Two AAA cells in a toy's remote control must stay out of a child's reach behind this door, which may open only with a tool and must keep its screw; 100,000 are needed a year. With X from the nose end of the remote's recess and heights from its outer face, the recess is 1.6 mm deep and 25.1 mm wide round a 22.4 mm bay from X 7.15 to 57.65, narrowing to a nose 12 mm wide and a tail 8.9 mm wide that ends at X 67.6. A ledge at the nose, reached through a slot 8.4 mm wide from X 0 to 4.55, has its inner side 3.0 mm up; an M2.5 nut sits 7.3 mm up at X 63.15, over a round pocket 8.2 mm wide and 3.9 mm deep, for a screw with a 5 x 2.1 mm head, a 1.8 mm waist 5 mm long and a 2.5 mm thread; and the cells' undersides lie 2.95 mm up.

One screw and a hook hold the door at both ends, so a child finds no edge to lift. It is moulded in ABS like the shell round it, 1.6 mm thick to lie flush in the recess with 0.15 mm of play.

The tongue at the nose is 8 mm wide and 1.4 mm thick and reaches 2.5 mm past the door's edge, over the ledge, with 0.1 mm of play. The door goes in tilted and swings shut.

At the tail a 7.8 mm boss holds the screw's head in a well, 0.2 mm below the surface. The hole in its 1.6 mm floor is 2.1 mm wide: the 2.5 mm thread is driven through once, and after that the 1.8 mm waist turns freely while the thread can't fall back out.

Two low ribs across the inside stiffen the plate and end 0.25 mm below the cells, so these can't rattle far and don't press on the door.

The part in build123d (millimetres):

```python
"""Battery door. A tongue hooks over the ledge at the nose; the hole at the tail is smaller than the screw's thread, and keeps it.

X 0 lies 17.15 mm from the nose end of the recess, and the outer face is at Z -15, with the inside toward +Z."""

import math
from build123d import *

WALL = 2
RIB = 1.2
FINE_DRAFT = 0.6
WELL_FLOOR = 1.6
REMOTE_DEPTH = 15
DOOR_NOSE, DOOR_TONGUE, DOOR_SCREW_AT, DOOR_WELL_D, DOOR_HOLE_D = -17, (8, 2.5, 1.4), (46, 0), 5.4, 2.1
DOOR_SCREW_HEAD = (5, 2.1)
BAY = (-10, 40.5, 11.2)
BAY_ROOF = -1.5
DOOR_THICK = 1.6
AAA = (10.3, 44.3)


def slope(degrees):
    return math.tan(math.radians(degrees))


def rect(x0, x1, y0, y1, radius=0):
    return [(x0, y0, radius), (x1, y0, radius), (x1, y1, radius), (x0, y1, radius)]


def flipped(corners):
    return [(c[0], -c[1], *c[2:]) for c in reversed(corners)]


def outline(corners, z=0, inset=0):
    """A closed wire of lines and arcs at height z, moved inward by inset."""
    points = [Vector(c[0], c[1], z) for c in corners]
    ways = [(b - a).normalized() for a, b in zip(points, points[1:] + points[:1])]
    hand = math.copysign(1, sum(a.cross(b).Z for a, b in zip(points, points[1:] + points[:1])))
    runs = []
    for corner, point, before, after in zip(corners, points, ways[-1:] + ways, ways):
        point = point + Vector(0, 0, hand).cross(before + after) * (inset / (1 + before.dot(after)))
        if len(corner) < 3 or not corner[2]:
            runs.append([point])
            continue
        turn = math.atan2(before.cross(after).Z, before.dot(after))
        radius = max(corner[2] - inset * math.copysign(1, turn * hand), 0.3)
        reach, sag = radius * math.tan(abs(turn) / 2), radius * (1 / math.cos(turn / 2) - 1)
        runs.append([point - before * reach, point + (after - before).normalized() * sag, point + after * reach])
    edges = []
    for run, following in zip(runs, runs[1:] + runs[:1]):
        edges += [Edge.make_three_point_arc(*run)] if len(run) > 1 else []
        edges.append(Edge.make_line(run[-1], following[0]))
    return Wire(edges)


def stepped(corners, levels):
    """An outline drawn through levels of (z, inset)."""
    return Solid.make_loft([outline(corners, z, inset) for z, inset in levels], ruled=True)


def prism(corners, z0, z1, inset=0, draft=FINE_DRAFT):
    """An outline drawn from z0 to z1, narrowing by the draft."""
    if not draft:
        return Solid.extrude(Face(outline(corners, z0, inset)), (0, 0, z1 - z0))
    return stepped(corners, [(z0, inset), (z1, inset + abs(z1 - z0) * slope(draft))])


def plate(corners, z0, z1, inset=0):
    return prism(corners, z0, z1, inset, 0)


def block(x0, x1, y0, y1, z0, z1):
    return plate(rect(x0, x1, y0, y1), z0, z1)


def rib(corners, z0, z1):
    """A drafted rib from its root z0 to its tip z1, where it has that outline."""
    return prism(corners, z0, z1, -abs(z1 - z0) * slope(FINE_DRAFT))


def peg(at, d, z0, z1, draft=FINE_DRAFT):
    """A round boss or core pin from its root z0 to its tip z1, where it is d across."""
    plane = Plane((*at, z0), x_dir=(1, 0, 0), z_dir=(0, 0, z1 - z0))
    if not draft:
        return Solid.make_cylinder(d / 2, abs(z1 - z0), plane)
    return Solid.make_cone(d / 2 + abs(z1 - z0) * slope(draft), d / 2, abs(z1 - z0), plane)


def rod(at, d, z0, z1):
    return peg(at, d, z0, z1, 0)


def turned(profile, at=(0, 0)):
    """A profile of (radius, z) revolved about Z."""
    return Pos(*at) * Solid.revolve(Face(Plane.XZ * outline(profile)), 360, Axis.Z)


def bore(at, mouth, bottom, d, taper=0.02):
    """A cored hole with a lead-in, d across at its mouth; its radius falls by taper."""
    lead = math.copysign(0.3, bottom - mouth)
    return turned([(0, mouth), (d / 2 + 0.3, mouth), (d / 2, mouth + lead), (d / 2 - taper, bottom), (0, bottom)], at)


AAA_Z, BAY_MIDDLE = BAY_ROOF - AAA[0] / 2 - 0.25, (BAY[0] + BAY[1]) / 2
DOOR_BOSS_D = DOOR_WELL_D + 2 * RIB
DOOR_OUTLINE = [(DOOR_NOSE, -6, 1.5), (BAY[0] - 1.2, -BAY[2] - 1.2, 2), (BAY[1] + 1.2, -BAY[2] - 1.2, 2), (BAY[1] + 1.2, -4.3, 0.5),
    (DOOR_SCREW_AT[0] + 4.3, -4.3, 3)]
DOOR_OUTLINE += flipped(DOOR_OUTLINE)
DOOR_SEAT = DOOR_SCREW_HEAD[1] + 0.2 + WELL_FLOOR - REMOTE_DEPTH
DOOR_LEDGE = WALL + 1 - REMOTE_DEPTH

width, reach, thick = DOOR_TONGUE
hook, head_seat = DOOR_LEDGE + 0.1, DOOR_SEAT - WELL_FLOOR
with BuildPart() as part:
    add([plate(DOOR_OUTLINE, -REMOTE_DEPTH, DOOR_THICK - REMOTE_DEPTH), rod(DOOR_SCREW_AT, DOOR_BOSS_D, 1 - REMOTE_DEPTH, DOOR_SEAT)])
    add([rib(rect(x, x + RIB, -9, 9), 1 - REMOTE_DEPTH, AAA_Z - AAA[0] / 2 - 0.25) for x in (BAY_MIDDLE - 14, BAY_MIDDLE + 14)])
    add([block(DOOR_NOSE, DOOR_NOSE + thick, -width / 2, width / 2, 1 - REMOTE_DEPTH, hook + thick),
         plate(rect(DOOR_NOSE - reach, DOOR_NOSE + thick, -width / 2, width / 2), hook, hook + thick)])
    add([peg(DOOR_SCREW_AT, DOOR_WELL_D, -REMOTE_DEPTH - 1, head_seat), bore(DOOR_SCREW_AT, head_seat, DOOR_SEAT + 1, DOOR_HOLE_D)], mode=Mode.SUBTRACT)

result = part.part
```
